While a bobbin is being wound, its drive wheel is held against the handwheel by a swinging bracket. Once the bobbin is full, the thread on it should touch a fixed stop and push the bracket away. This is that stop. Datum: a machined boss on the machine's pillar, with an M4 thread 9.5 mm deep, square to the face. The bobbin's axis runs parallel to the face, 20.9 mm in front of it. The bobbin's flanges are 20.3 mm in diameter with 10.3 mm between them, centred on the thread. Winding should end at a diameter of about 18.6 mm, and the fitter must be able to adjust this and then lock it with a thin M4 nut, 2.2 mm high and 7 mm across. The turning thread rubs on the stop with a few newtons and must not be cut or caught. 20,000 a year.

Full means 9.3 mm of winding radius, so the stop's tip belongs 20.9 - 9.3 = 11.6 mm from the boss. That is inside the rims of the flanges, so the head has to fit between them.

I make it as a headed screw. The head is 7 mm in diameter, with 1.6 mm free on each side, and 4 mm high. The M4 shank is 14 mm long: at the nominal setting 7.6 mm stands clear for the lock nut and 6.4 mm is in the boss, 1.6 diameters. Turning it moves the tip 0.7 mm a turn.

A screwdriver slot would lie just where the thread rubs. Instead, two flats 5.5 mm apart on the head's sides take a spanner while the nut is tightened, and the crown stays smooth, rounded to 2.5 mm.

Cold heading from C10C wire forms head and shank without waste. Nickel gives the thread a clean surface.

CAD program (FreeCAD, mm):

```python
"""Winder stop.

z = 0 is the underside of the head, 7.6 mm in front of the boss at the nominal setting; +z points to the bobbin.
"""

import math

import FreeCAD as App
import Part
from FreeCAD import Vector

WINDER_STOP_FLATS = 5.5

# a threaded end under z = 0, and a head with a rounded crown
c45 = math.cos(math.radians(45))
outline = Part.makePolygon([
    Vector(0, 0, 4),
    Vector(0, 0, -14),
    Vector(4 / 2, 0, -14),
    Vector(4 / 2, 0, 0),
    Vector(3.5 - 0.4, 0, 0),
])
rim = Part.Arc(
    Vector(3.5 - 0.4, 0, 0),
    Vector(3.5 - 0.4 + 0.4 * c45, 0, 0.4 - 0.4 * c45),
    Vector(3.5, 0, 0.4),
)
side = Part.LineSegment(Vector(3.5, 0, 0.4), Vector(3.5, 0, 4 - 2.5))
crown = Part.Arc(
    Vector(3.5, 0, 4 - 2.5),
    Vector(3.5 - 2.5 + 2.5 * c45, 0, 4 - 2.5 + 2.5 * c45),
    Vector(3.5 - 2.5, 0, 4),
)
top = Part.LineSegment(Vector(3.5 - 2.5, 0, 4), Vector(0, 0, 4))
profile = Part.Wire(outline.Edges + [g.toShape() for g in (rim, side, crown, top)])
stop = Part.Face(profile).revolve(Vector(0, 0, 0), Vector(0, 0, 1), 360)

# a spanner holds it by its flats, and the crown stays smooth for the thread
stop = stop.common(
    Part.makeBox(WINDER_STOP_FLATS, 10, 40, Vector(-WINDER_STOP_FLATS / 2, -5, -20))
)

result = stop
Part.show(result)
```
